To tighten a robot's base-axis belt, a fitter pushes the motor's sliding plate away from the driven pulley; this part gives the push its footing. It hangs from two posts whose seats lie in one plane, with M4 threads 12 mm deep and 120 mm apart. Measured from the line between the threads, the edge of the 5 mm thick plate stands 5 to 11 mm away over its stroke, and the plate's middle is 5 mm below the seats. Belt and pulley run 6 mm above the seats, between the posts. Allow a 300 N push at mid-span, dry and enclosed, with fine adjustment from below. One is needed per robot, 300 a year.

The push must cross a 120 mm gap, so the part is simply a beam: bright 10 × 10 mm steel bar, sawn to 132 mm. No face needs milling, since the bar's own faces are the seats.

An M4 jack screw goes through the middle at half height. That is 5 mm below the seats, level with the middle of the plate, so the plate is not tipped. The bar's near face is 5 mm from the screw line, just where the plate's stroke begins.

The weakest section is at the jack thread, where 6 mm of height remains. There 300 × 120 / 4 = 9,000 N mm on 6 × 10² / 6 = 100 mm³ gives 90 MPa, well under the 235 MPa yield. The bar bends about 0.06 mm. Two Ø4.5 holes take the M4 screws. Zinc plating keeps rust away.

The model, in build123d:

```python
"""J1 tension bar, drawn upside down: the face that meets the posts' seats is z = 0, z points down in the robot, and x away from the motor's plate."""

import math
from dataclasses import dataclass
from build123d import *

LIGHT_PRESS = 0.015  # of the reducers' dowels, and of a bearing on its shaft
DOWEL_PLAY = 0.1  # a link's pilot centres it on the reducer's output and its screws clamp it, so the two dowels only clock it
PITCH = {2: 0.4, 3: 0.5, 4: 0.7, 5: 0.8, 6: 1, 8: 1.25}
CLEARANCE = {2: 2.4, 3: 3.4, 4: 4.5, 5: 5.5, 6: 6.6, 8: 9}
UP = (Align.CENTER, Align.CENTER, Align.MIN)


@dataclass(frozen=True)
class Gear:
    """A closed strain wave reducer. Its flange's lower face is z = 0 and its output looks up.
    holds_dowels: they are pressed into the output and slip into the link; else the other way round."""
    od: float; flange: float; pcd: float; screw: int; body: float; depth: float; face: float; length: float
    bore: float; shaft: float; out_d: float; out_pcd: float; out_count: int; out_screw: int
    in_d: float; in_pcd: float; in_screw: int; dowel: int; dowel_l: float
    count: int = 12; holds_dowels: bool = True

    @property
    def dowels(self):  # they stand in the output for half their length
        return both((0, self.out_pcd / 2))

    def dowel_hole(self, in_link):
        return self.dowel + (DOWEL_PLAY if in_link == self.holds_dowels else -LIGHT_PRESS)

    @property
    def o_ring(self):  # its bore; the flange has a groove for it on each face
        return self.body + 1

    @property
    def in_end(self):
        return self.face + 1 - self.length


GEAR_32 = Gear(147, 11, 132, 5, 115, 32.5, 25, 65.5, 36, 44, 97, 72, 12, 5, 54, 45, 4, 6, 16)


@dataclass(frozen=True)
class Servo:
    """An AC servo motor with brake and encoder. Its flange's face is z = 0 and its shaft looks up."""
    frame: float; length: float; brake: float; encoder: float; flange: float; pilot: float; pilot_h: float
    pcd: float; screws: int; screw: int; shaft: float; shaft_l: float; plugs_at: float; plug: float

    @property
    def holes(self):
        return ring(self.pcd, self.screws, 45)


SERVO_400 = Servo(60, 120, 28, 22, 7, 50, 3, 70, 4, 5, 14, 30, 98, 10)


@dataclass(frozen=True)
class Tooth:
    """An HTD belt profile, with the bought 30-tooth motor pulley that goes with it.
    depth, root, corner: a pulley's groove, the radius of its bottom and that of its tips.
    reach: from the motor's face to the belt's middle. gap: between the driven pulley and its reducer."""
    pitch: float; belt: float; back: float; land: float; half: tuple; depth: float; root: float; corner: float; wheel: float
    face: float; rim_d: float; rim: float; hub_d: float; hub: float; bore: float; set_screw: int; reach: float; gap: float

    def radius(self, teeth):
        return teeth * self.pitch / (2 * math.pi)

    def tip(self, teeth):
        return round(2 * (self.radius(teeth) - self.land), 1)


HTD_5 = Tooth(5, 15, 1.168, 0.572, ((0.58, 1.942), (1.069, 1.608), (1.436, 0.969), (1.8, 0)), 2.16, 1.6, 0.45, 17, 17, 51, 1.5, 33, 8, 14, 5, 22, 2.5)
MOTOR_TEETH = 30


@dataclass(frozen=True)
class Plate:
    """A motor plate, with x toward the joint. It slides on four slots to tighten the belt."""
    servo: Servo; thick: float; back: float; front: float; half: float; corner: float; along: tuple; across: float; screw: int; boss: float

    @property
    def slots(self):
        return [(x, side * self.across) for x in self.along for side in (-1, 1)]


LARGE_PLATE = Plate(SERVO_400, 5, 31, 31, 49, 14, (21, -10), 42, 5, 7)
SLIDE = 3  # each way


@dataclass(frozen=True)
class Stage:
    """Motor, belt and reducer of one axis."""
    gear: Gear; servo: Servo; tooth: Tooth; plate: Plate; teeth: int; belt_teeth: int

    @property
    def centres(self):
        r1, r2 = self.tooth.radius(MOTOR_TEETH), self.tooth.radius(self.teeth)
        c = self.belt_teeth * self.tooth.pitch / 2
        for _ in range(20):
            a = math.asin((r2 - r1) / c)
            c = (self.belt_teeth * self.tooth.pitch - r1 * (math.pi - 2 * a) - r2 * (math.pi + 2 * a)) / (2 * math.cos(a))
        return c

    @property
    def belt_level(self):  # behind the reducer's flange
        return self.gear.depth + self.tooth.gap + self.tooth.wheel / 2

    @property
    def clamps(self):  # the plate's four screws, with the joint at the origin and the motor toward -x
        return [(x - self.centres, y) for x, y in self.plate.slots]

    @property
    def block_at(self):  # the middle of its tension block, likewise
        return self.plate.front + SLIDE + BLOCK_L / 2 - self.centres


J1 = Stage(GEAR_32, SERVO_400, HTD_5, LARGE_PLATE, 48, 70)
BLOCK_L = 10
BLOCK_H = 10
JACK = 4


def polar(radius, angle):
    return radius * math.cos(math.radians(angle)), radius * math.sin(math.radians(angle))


def ring(pcd, count, start=None):
    """A bolt circle; it straddles the x axis unless a start angle is given."""
    return [polar(pcd / 2, (180 / count if start is None else start) + 360 * k / count) for k in range(count)]


def both(*points):
    """Points and their mirror images in the x axis."""
    return [(x, side * y) for x, y in points for side in ((1, -1) if y else (1,))]


def level(z, way=1):
    return Plane((0, 0, z), x_dir=(1, 0, 0), z_dir=(0, 0, way))


def across(x, way=1, z=0):
    """A plane square to X; its own x points up."""
    return Plane((x, 0, z), x_dir=(0, 0, 1), z_dir=(way, 0, 0))


@dataclass
class Holes:
    """Like holes below a plane. kind: drill, tap (depth is the thread's), ream, bore (a fit), flat (a flat floor) or notch (in an edge).
    above: how far the cut reaches over the plane. cored: the diameter that is open before the cut."""
    kind: str; plane: Plane; points: list; d: float; depth: float; above: float = 0; lead: float = 0; cored: float = 0

    @property
    def drill_d(self):
        return {"tap": self.d - PITCH.get(self.d, 0), "ream": self.d - 0.2}.get(self.kind, self.d)

    @property
    def drill_depth(self):
        return self.depth + {"tap": 2 * PITCH.get(self.d, 0), "ream": 1}.get(self.kind, 0)

    def places(self, lift=0):
        return [self.plane.location * Pos(x, y, lift) for x, y in self.points]

    def cutters(self):
        r, core, top = self.d / 2, self.drill_d / 2, self.above
        outline = [(0, top), *([(r + self.lead, top), (r, top - self.lead)] if self.lead else [(r, top)]), (r, -self.depth)]
        if self.kind in ("tap", "ream"):
            outline += [(core, -self.depth), (core, -self.drill_depth)]
        point = 0 if self.kind in ("bore", "flat", "notch") else core * math.tan(math.radians(31))
        tool = spun([*outline, (0, -self.drill_depth - point)])
        return [place * tool for place in self.places()]


def drill(holes):
    """Cuts a table of holes out of the part that is being built."""
    for group in holes.values():
        add(group.cutters(), mode=Mode.SUBTRACT)


def spun(outline, plane=Plane.XY, rounds=()):
    """A body of revolution about a plane's normal, from (radius, height) corners; rounds: (corner's number, radius)."""
    with BuildPart() as body:
        with BuildSketch(Plane.XZ) as half:
            with BuildLine():
                Polyline(*outline, close=True)
            make_face()
            for corner, radius in rounds:
                fillet(half.vertices().sort_by_distance((*outline[corner], 0))[0], radius)
        revolve(axis=Axis.Z)
    return body.part if plane is Plane.XY else plane * body.part


BAR_W = 132
BAR_SCREWS = both((-J1.block_at, 60))


def block_holes(span, screw):
    return {"screw holes": Holes("drill", level(BLOCK_H), both((0, span / 2)), CLEARANCE[screw], BLOCK_H + 0.5),
            "jack screw": Holes("tap", across(BLOCK_L / 2, 1, BLOCK_H / 2), [(0, 0)], JACK, BLOCK_L + 1.5)}


BAR_HOLES = block_holes(2 * BAR_SCREWS[0][1], 4)

with BuildPart() as bar:
    Box(BLOCK_L, BAR_W, BLOCK_H, align=UP)
    drill(BAR_HOLES)

result = bar.part
```
